- Keeps two fuel tanks, side by side in a drone's body, from lifting off their floor. Two per aircraft; 12 a year.
- Datum: the centreline, at the level of the tank tops.
- The tanks cover 4 to 338 mm on each side, with flat tops where the part crosses them. They are bedded in sealant on their floor.
- Wooden rails run along both sides, with their top faces also at datum level. Each has an M5 threaded insert 378 mm from the centreline.
- Filler necks and hoses leave a free width of 50 mm fore and aft. At least 100 mm is free above the middle, falling to 15 mm at the outer ends.
- Full tanks weigh 126 kg. At 1.5 g downward they press up with 0.93 kN on each part.
- It must come off with simple tools when a tank is changed. Fuel may drip on it.

Rails and tank tops are level, so a straight bar can lie across all of them and needs no bends. It is 776 mm long and 30 mm wide, with a 5.5 mm hole near each end for one M5 screw.

Spread evenly over the two tank tops, 0.93 kN gives 96 N m in the middle of the 756 mm between the screws. The bar is 25.4 mm thick there, which makes 30 MPa. Where its 9.53 mm thick ends begin, 48 mm from the screws, 22 N m make 49 MPa. With a factor of 1.5 that becomes 74 MPa, which is well below the yield strength of 6061, so I take 6061-T6. The bar is milled from 25.4 mm plate, with a 3 mm radius at the foot of each step, and anodised; fuel does not harm it.

Stiffness sets the thickness. As a simple beam, a bar 9.53 mm thick over its whole length would bow about 38 mm under that load. By itself it would not keep the tanks on their floor, and hoses and filler necks would feel the movement. There is room above, so the bar is 25.4 mm thick up to 330 mm on each side of the centreline; it bows about 2 mm. The ends are milled down to 9.53 mm, because they and the screw heads have only 15 mm of height. The thick middle adds 0.85 kg to each bar. The sealant under the tanks should hold much of the remaining bow back. A pull test must show that before flight.

The part in build123d (millimetres):

```python
"""Tank strap. x runs across the aircraft; z = 0 is the middle of the ends' thickness, so the datum at the level of the tank tops is z = -4.765."""

from collections import namedtuple
from build123d import *

THICK_PLATE, SLAB = 9.53, 25.4  # the bar's ends, and its middle
ROUTED = 7  # radius of routed corners
PITCH = {3: 0.5, 4: 0.7, 5: 0.8, 6: 1, 8: 1.25, 10: 1.5, 11.11: 1.27, 12: 1.75, 14: 1.5, 24: 1.5}
CLEAR = {3: 3.4, 4: 4.5, 5: 5.5, 6: 6.6, 8: 9, 10: 11, 12: 13.5}
STRAP_X = 378
MIDDLE_X, STEP_R = 330, 3  # half the length of the thick middle, and the radius at the foot of its steps
Bore = namedtuple("Bore", "at along d depth how", defaults=("drill",))  # how: drill, counterbore (plain or fitted), ream (through or blind), tap, tap through, or tap into a cross hole
Z = Vector(0, 0, 1)
SIDES = {1: "right", -1: "left"}


def peg(start, along, d, length):
    return Solid.make_cylinder(d / 2, length, Plane(start, z_dir=along))


def drill(bores):
    """A blind tapped hole has its core drilled three pitches further."""
    for bore in bores:
        add(peg(bore.at, bore.along, bore.d, bore.depth), mode=Mode.SUBTRACT)
        if bore.how == "tap":
            add(peg(bore.at, bore.along, round(bore.d - PITCH[bore.d], 1), bore.depth + 3 * PITCH[bore.d]), mode=Mode.SUBTRACT)


def outline(*runs, rounded=(), radius=ROUTED):
    """A face from corners and curves (lists of points; three points make an arc), joined by lines. The corners in rounded get the radius."""
    runs = [[Vector(*p) for p in run] if isinstance(run, list) else [Vector(*run)] for run in runs]
    edges = []
    for run, following in zip(runs, runs[1:] + runs[:1]):
        if len(run) > 1:
            edges.append(Edge.make_three_point_arc(*run) if len(run) == 3 else Edge.make_spline(run))
        if (run[-1] - following[0]).length > 1e-6:
            edges.append(Edge.make_line(run[-1], following[0]))
    face = Face(Wire(edges))
    corners = [v for v in face.vertices() if any((Vector(v) - Vector(*p)).length < 1e-3 for p in rounded)]
    face = face.fillet_2d(radius, corners) if corners else face
    return face if face.normal_at().Z > 0 else -face


def window(x, y, radius=ROUTED, plane=Plane.XY):
    """A rectangle from its two spans, laid from the plane onto z = 0."""
    corners = [tuple(plane.from_local_coords(p))[:2] for p in ((x[0], y[0]), (x[1], y[0]), (x[1], y[1]), (x[0], y[1]))]
    return outline(*corners, rounded=corners if radius else (), radius=radius)


def through(x, y, d, thick, how="tap through"):
    return Bore((x, y, thick / 2), -Z, d, thick, how)


STRAP_BORES = [through(side * STRAP_X, 0, CLEAR[5], THICK_PLATE, "drill") for side in SIDES]
shape = window((-STRAP_X - 10, STRAP_X + 10), (-15, 15), 5)
thick = THICK_PLATE
holes = ()
windows = ()
bores = STRAP_BORES

with BuildPart() as plate:
    with BuildSketch(Plane.XY.offset(-thick / 2)):
        add(shape)
        for x, y, d in holes:
            with Locations((x, y)):
                Circle(d / 2, mode=Mode.SUBTRACT)
        for opening in windows:
            add(opening, mode=Mode.SUBTRACT)
    extrude(amount=thick)
    with Locations((0, 0, thick / 2)):
        Box(2 * MIDDLE_X, 30, SLAB - thick, align=(Align.CENTER, Align.CENTER, Align.MIN))  # keeps the bow under the tanks' lift to about 2 mm
    fillet(plate.edges().filter_by(Axis.Y).group_by(Axis.Z)[1].sort_by(Axis.X)[1:3], STEP_R)
    drill(bores)

result = plate.part
```
